A hinged strap locks a drone's folding arm in its cradle. This lever draws the strap's bolt tight by hand. Datum: the tube's axis at the strap's middle, y toward the strap, z up; lever shut.

- Bolt: a 6 mm thick, 12 mm wide eye on a 5 mm pin along the tube, at y=19, z=40. It pulls toward -y.
- Strap: 24 mm wide, its back at 32 mm radius. Its slotted ear rises to z=47 between y=2 and the lever, and takes the lever's push.
- Catch: a 3 mm sprung pin rises from a lug at y=44, from z=3.7 to 7.3, and must hold the lever shut.
- In flight the bolt carries up to 0.6 kN; the grip must exceed that.
- Closing takes no more than 3 N m, and vibration must not open it.
- It swings open by 150 degrees.
- Outdoors, with grit and pesticide; 1,600 a year.

Hand torque and grip settle the cam. Its radius is 8 mm and its centre lies 2 mm off the pin. With friction of 0.15 at the greased cam and pin, 3 N m give 3,000 / (2 + 0.15 x 10.5) = 0.84 kN, above the 0.6 kN in flight. Dry, at about 0.4, they would give only 3,000 / (2 + 0.4 x 10.5) = 0.48 kN, too little; so cam and pin are greased at assembly, and wiped and greased again when the lever turns stiff. The tail ends about 59 mm from the pin, so the hand pushes with some 51 N.

Shut, the cam stands 25 degrees past centre, and the bolt's own pull keeps it closed. The catch's pin enters a 3.5 mm blind hole under the tail as a second lock.

The lever is 20 mm wide. A 6.6 mm slot takes the bolt's eye and leaves two cheeks, in which the pin is pressed; they bear 0.84 kN at 13 MPa. The inner side follows the strap's back, so the shut lever lies close.

It is milled from 6061-T6, with the profile and pin seat in one set-up so that the 2 mm throw is true. Anodising protects the rubbing cam from grit.

The model, in build123d:

```python
"""Cam lever. Lies on the strap, its cam 25 degrees past centre."""

import math
from build123d import *

CAM_PIN = (19, 40)
STRAP_R = 32
PIN_SEAT = 4.98
BOLT_SLOT = 6.6
CAM_R = 8
CAM_THROW = 2
CAM_PAST = 25
LEVER_W = 20
TAIL_Z = 4
CATCH_Y = 44
CATCH_HOLE = (3.5, 3.6)
POINT = 0.3  # the length of a twist drill's point, in diameters
ADD = Mode.ADD
CUT = Mode.SUBTRACT
X = Vector(1, 0, 0)
Z = Vector(0, 0, 1)


def tan(angle):
    return math.tan(math.radians(angle))


def polar(r, angle, about=(0, 0)):
    return about[0] + r * math.cos(math.radians(angle)), about[1] + r * math.sin(math.radians(angle))


def rectangle(us, vs):
    return [(us[0], vs[0]), (us[1], vs[0]), (us[1], vs[1]), (us[0], vs[1])]


def span(width, middle=0):
    return middle - width / 2, middle + width / 2


def inset(points, by):
    """The polygon, anticlockwise, with each side moved inward."""
    p = [Vector(*q) for q in points]
    if sum(p[i - 1].cross(p[i]).Z for i in range(len(p))) < 0:
        p.reverse()
    normals = [Z.cross(p[i] - p[i - 1]).normalized() for i in range(len(p))]
    moved = [q + (a + b) * (by / (1 + a.dot(b))) for q, a, b in zip(p, normals, normals[1:] + normals[:1])]
    return [(q.X, q.Y) for q in moved]


def outline(plane, points, r=0):
    with BuildSketch(plane) as sketch:
        Polygon(*inset(points, 0), align=None)
        if r:
            fillet(sketch.vertices(), r)
    return sketch.sketch


def pad(points, heights, plane=Plane.XY, r=0, draft=0, mode=ADD):
    """Extrudes a polygon between two heights; with draft it narrows from the first to the second."""
    start, end = heights
    first, lean = outline(plane.offset(start), points, r), abs(end - start) * tan(draft)
    if draft:
        return loft([first, outline(plane.offset(end), inset(points, lean), r and r - lean)], ruled=True, mode=mode)
    return extrude(first, end - start, dir=plane.z_dir, mode=mode)


def brick(xs, ys, zs, **how):
    return pad(rectangle(xs, ys), zs, **how)


def peg(at, way, d, length, draft=0):
    plane = Plane(Vector(at), z_dir=way)
    return Solid.make_cone(d / 2, d / 2 - length * tan(draft), length, plane) if draft else Solid.make_cylinder(d / 2, length, plane)


def holes(places, way, d, depth, draft=0):
    add([peg(at, way, d, depth, draft) for at in places], mode=CUT)


def blind_holes(places, way, d, depth):
    """Drilled holes that end in the drill's point."""
    for at in places:
        turned([(0, 0), (d / 2, 0), (d / 2, depth), (0, depth + POINT * d)], Plane(Vector(at), z_dir=way), CUT)


def turned(profile, plane=Plane.XY, mode=ADD):
    """Revolves (radius, height) points about the plane's normal."""
    section = outline(Plane(plane.origin, plane.x_dir, -plane.y_dir), profile)
    return revolve(section, Axis(plane.origin, plane.z_dir), mode=mode)


def inside_corners(sketch):
    """The corners of a sketch that a cutter leaves round."""
    face = sketch.faces()[0]
    return [v for v in sketch.vertices() if sum(face.is_inside((*polar(0.1, a, (v.X, v.Y)), 0)) for a in range(5, 360, 15)) > 13]


CAM_CENTRE = polar(CAM_THROW, 180 - CAM_PAST, CAM_PIN)

with BuildPart() as lever:
    with BuildSketch(Plane.YZ) as side:
        with BuildLine():
            ThreePointArc(polar(37.5, 62), polar(35, 38), polar(STRAP_R + 0.02, 15))
            Polyline(polar(STRAP_R + 0.02, 15), (38, TAIL_Z), (67, TAIL_Z), (67, 8), (41, 10))
            TangentArc(polar(CAM_R, 44, CAM_CENTRE), (41, 10), tangent=polar(1, 44 - 90))
            Line(polar(CAM_R, 44, CAM_CENTRE), polar(37.5, 62))
        make_face()
        with Locations(CAM_CENTRE):
            Circle(CAM_R)
        fillet(inside_corners(side), 5.5)
        fillet(side.vertices().group_by(Axis.X)[-1], 1.5)
    extrude(amount=LEVER_W / 2, both=True)
    brick(span(BOLT_SLOT), (0, 50), (CAM_PIN[1] - 9, 60), mode=CUT)
    holes([(-LEVER_W / 2, *CAM_PIN)], X, PIN_SEAT, LEVER_W)
    blind_holes([(0, CATCH_Y, TAIL_Z)], Z, *CATCH_HOLE)

result = lever.part
```
